Behind the servo board of a small robot joint we need one part that closes the rear, keeps the cables in place and steadies the end of a thin hollow shaft.

The datum is the board's rear face, on the joint's axis. The board is 56 mm across. Three M3 threaded posts stand under it on a 42 mm circle, at 60, 180 and 300 degrees; this part's screws also clamp the board. An encoder magnet, 22 mm across, turns slowly between 2 and 4.5 mm behind the board, followed by its 17 mm hub up to 8 mm. The shaft sits in that hub. Cable plugs stand 22 mm from the axis at 0 and 120 degrees, and the motor leads are soldered in at 240 degrees. Cables are 4 mm thick and are fixed with silicone: one leaves outward from the plug at 0 degrees, the other runs inward from the plug at 120 degrees and through the shaft. Loads are only cable pull and shaft wobble. Every millimetre of length counts, as a cover lies close behind. 200 a year.

The magnet fixes the height: the plate must lie behind it but still surround its hub. So a 2.5 mm disc starts 5.5 mm behind the board and ends level with the hub, at 8 mm. Its 17.6 mm hole leaves 0.3 mm round the hub, which lets the shaft turn freely yet catches it if it wobbles. That holds only if the plate sits true: its 3.4 mm screw holes let it shift 0.2 mm, and powder printing can leave the hole 0.3 mm too small, or 0.15 mm a side, which together is 0.05 mm more than the gap. So the hole must be gauged, scraped out to 17.6 mm if it is tight, and centred on the hub before the screws are tightened.

Three bosses of 9 mm stand on the board over the posts. The screw heads are sunk in them and bear 2.5 mm above the board, so nothing projects and ordinary M3 x 8 screws reach the threads.

Between the bosses, three notches 20 mm wide open to the rim. Two let the plugs through, and the third clears the soldered leads. The bridges left between them carry the bosses. Nothing on the plate grips a cable: one leaves over its open notch, and the other crosses the 8.7 mm wide ring between its notch and the hole. Silicone must take the pull, from the first cable's plug to the edges of its notch and from the second cable to the ring, and must stay clear of the turning hub.

I print it in PA12 powder: it needs no tool at 200 a year, takes bosses and notches in one go, and insulates where it touches the board.

CAD program (OpenSCAD, mm):

```openscad
// Cable plate S. Stands on the board's posts, steadies the output shaft by its ring's hub, and leaves openings for the cables' plugs; z = 0 is the board's rear face, and the plate lies behind it, toward -z.

$fn = 96;
eps = 0.01;

screw_hole = 3.4;
tube = 11;
posts = 42;
board_d = 56;
plug_r = 22;
plate_h = 5.5;
POST_ANGLES = [60, 180, 300];
LINK_PLUG = 0;
CABLE_PLATE_T = 2.5;
SET_SCREW = [2, 3];
BOSS_D = 9;
BOSS_FLOOR = 2.5;

module rounded_rectangle(size, r) {
    offset(r = r)
        square([size[0] - 2 * r, size[1] - 2 * r], center = true);
}

module at_posts() {
    for (angle = POST_ANGLES)
        rotate([0, 0, angle])
            translate([posts / 2, 0, 0])
                children();
}

module plate_profile() {
    difference() {
        circle(d = board_d);
        circle(r = tube / 2 + SET_SCREW[1] + 0.3);
        for (i = [0 : 2])
            rotate(LINK_PLUG + i * 120)
                translate([plug_r + 5, 0])
                    rounded_rectangle([19, 20], 2);
    }
}

difference() {
    union() {
        translate([0, 0, -plate_h - CABLE_PLATE_T])
            linear_extrude(height = CABLE_PLATE_T)
                plate_profile();
        at_posts()
            translate([0, 0, -plate_h - eps])
                cylinder(d = BOSS_D, h = plate_h + eps);
    }
    at_posts() {
        translate([0, 0, -BOSS_FLOOR - eps])
            cylinder(d = screw_hole, h = BOSS_FLOOR + 2 * eps);
        translate([0, 0, -BOSS_FLOOR - 20])
            cylinder(d = 6.4, h = 20);
    }
}
```
